A robot arm keeps its encoders alive from a small circuit board and a battery, and both need a housing on the side of the arm's iron base. The machined pad there is about 137 mm wide and 90 mm high, with a 30 mm cable hole in its middle and, centred on that, four M4 threads 114 x 60 mm apart and 10 mm deep. The board measures 84 x 34 x 1.6 mm and has two 3.2 mm holes 76 mm apart; its plugs and leads need 27 mm above the mounting face. The battery holder, 78 x 18 x 18 mm, has two such holes 70 mm apart. Spatter and dust fly about, and the cell is changed every few years. We build 40 arms a year.

Forty a year don't pay for a mould, and the inside needs bosses and screw sleeves that folded sheet can't offer. So it is a hood printed in PA12, open toward the pad, which serves as its floor. The leads go straight into the cable hole, and no opening to the inside faces the spatter.

It measures 130 x 76 x 42 mm with 3 mm walls. Board and battery lie side by side on four 7 mm bosses under the roof, with 2.2 mm holes for thread-forming screws. They come away with the hood, so the cell can be changed on the bench while the controller feeds the encoders. The bosses end 32 mm from the pad, 5 more than the plugs need.

Four M4 screws hold the hood. Each sits at the bottom of a sleeve in a corner, on a 4 mm floor, so that a short screw clamps solid plastic near the rim and the tall walls aren't squeezed. The board ends 8.5 mm short of the sleeves.

CAD program (build123d, mm):

```python
"""Battery box."""

from build123d import *

UP, DOWN = (Align.CENTER, Align.CENTER, Align.MIN), (Align.CENTER, Align.CENTER, Align.MAX)
FLIP = Rot(180, 0, 0)


def grid(place, xs, ys):
    return [place * Pos(x, y, 0) for x in xs for y in ys]


def both(size):
    return -size, size


def within(frames, places, lift=0):
    """The places in each of the frames, lifted along their own z."""
    return [frame * place * Pos(0, 0, lift) for frame in frames for place in places]


CLEAR = {3: 3.4, 4: 4.5, 5: 5.5, 6: 6.6, 8: 9, 10: 11, 12: 13.5, 16: 17.5, 24: 25}
BATTERY_BOX = (130, 76, 42)
PRINT_WALL = 3
BATTERY_BOX_HOLES = grid(Pos(), both(57), both(30))
BOARD_AT = Pos(0, 14, 32) * FLIP
BOARD_HOLES = grid(Pos(), both(38), [0])
CELL_AT, CELL_HOLES = Pos(0, -20, 32) * FLIP, grid(Pos(), both(35), [0])


def drill(places, d, depth):
    with Locations(*places):
        Cylinder(d / 2, depth, align=DOWN, mode=Mode.SUBTRACT)


def pierce(places, d, thickness):
    """Holes through a plate that lies on z = 0."""
    drill([Pos(place.position.X, place.position.Y, thickness) for place in places], d, thickness)


def disc(d, start, end, at=Pos(), mode=Mode.ADD):
    with Locations(at * Pos(0, 0, start)):
        Cylinder(d / 2, end - start, align=UP, mode=mode)


def slab(w, h, start, end, corner=0, at=Pos(), mode=Mode.ADD, taper=0):
    with BuildSketch(Plane(at * Pos(0, 0, start))) as outline:
        if 2 * corner == h:
            SlotOverall(w, h)
        elif corner:
            RectangleRounded(w, h, corner)
        else:
            Rectangle(w, h)
    extrude(outline.sketch, end - start, taper=taper, mode=mode)


def screw_wells(places, height):
    """Sleeves from a hood's roof to its rim, each with a floor for an M4 screw's head."""
    for place in places:
        disc(13, 0, height - 1, place)
        disc(8.5, 4, height, place, Mode.SUBTRACT)
    pierce(places, CLEAR[4], 4)


def hood(size, corner, screws):
    """A rounded box that is open at z = 0."""
    for inset, mode in ((0, Mode.ADD), (PRINT_WALL, Mode.SUBTRACT)):
        with BuildPart(mode=Mode.PRIVATE) as solid:
            slab(size[0] - 2 * inset, size[1] - 2 * inset, 0, size[2] - inset, corner - inset)
            fillet(solid.edges().group_by(Axis.Z)[-1], 5 - inset)
        add(solid.part, mode=mode)
    screw_wells(screws, size[2])


with BuildPart() as part:
    hood(BATTERY_BOX, 8, BATTERY_BOX_HOLES)
    for boss in within([BOARD_AT], BOARD_HOLES) + within([CELL_AT], CELL_HOLES):
        disc(7, -8, 0, boss)
        drill([boss], 2.2, 8.6)

result = part.part
```
